- Leads a sweeper's filtered exhaust air from the fan into the electronics' room, which it cools.
- Distances run forward from the fan's axis. The outlet is a round plastic spigot, 36 mm outside and 30 mm inside, that ends at 78 mm. The fan's casing reaches 59 mm beside it.
- The fan stands above a deck that ends at 85 mm. The air must leave at least 10 mm beyond that edge.
- The fan gives 2 kPa at most. The air is clean and slightly warm.
- It is not taken off in service.
- 1,000 a year.

The job is a short straight extension, and the pressure is tiny: 2 kPa over the bore pushes with about 2 N. Any stock pipe that slips over the spigot will do, so there is no case for a mould.

PVC pipe of 40 mm with a 1.9 mm wall has a bore of 36.2 mm. That leaves 0.1 mm all round the 36 mm spigot, right for a film of glue, and nothing narrows the air's way. But 1.9 mm is the least wall of such pipe: it may run to about 2.3 mm, and the bore is then 35.4 mm, which doesn't go over the spigot. So the end that takes the spigot is bored out to 36.2 mm, 20 mm deep.

The length is 45 mm. The pipe starts at 60 mm, just clear of the casing, and overlaps the spigot by 18 mm. It ends at 105 mm, 20 mm past the deck's edge. Both ends are sawn square.

The model, in CadQuery:

```python
"""Exhaust duct. z runs forward from the pipe's rear end, which lies 60 mm ahead of the fan's axis."""

import cadquery as cq

DUCT = (40, 1.9, 45)

outside, wall, length = DUCT

result = cq.Workplane("XY").circle(outside / 2).circle(outside / 2 - wall).extrude(length)
```
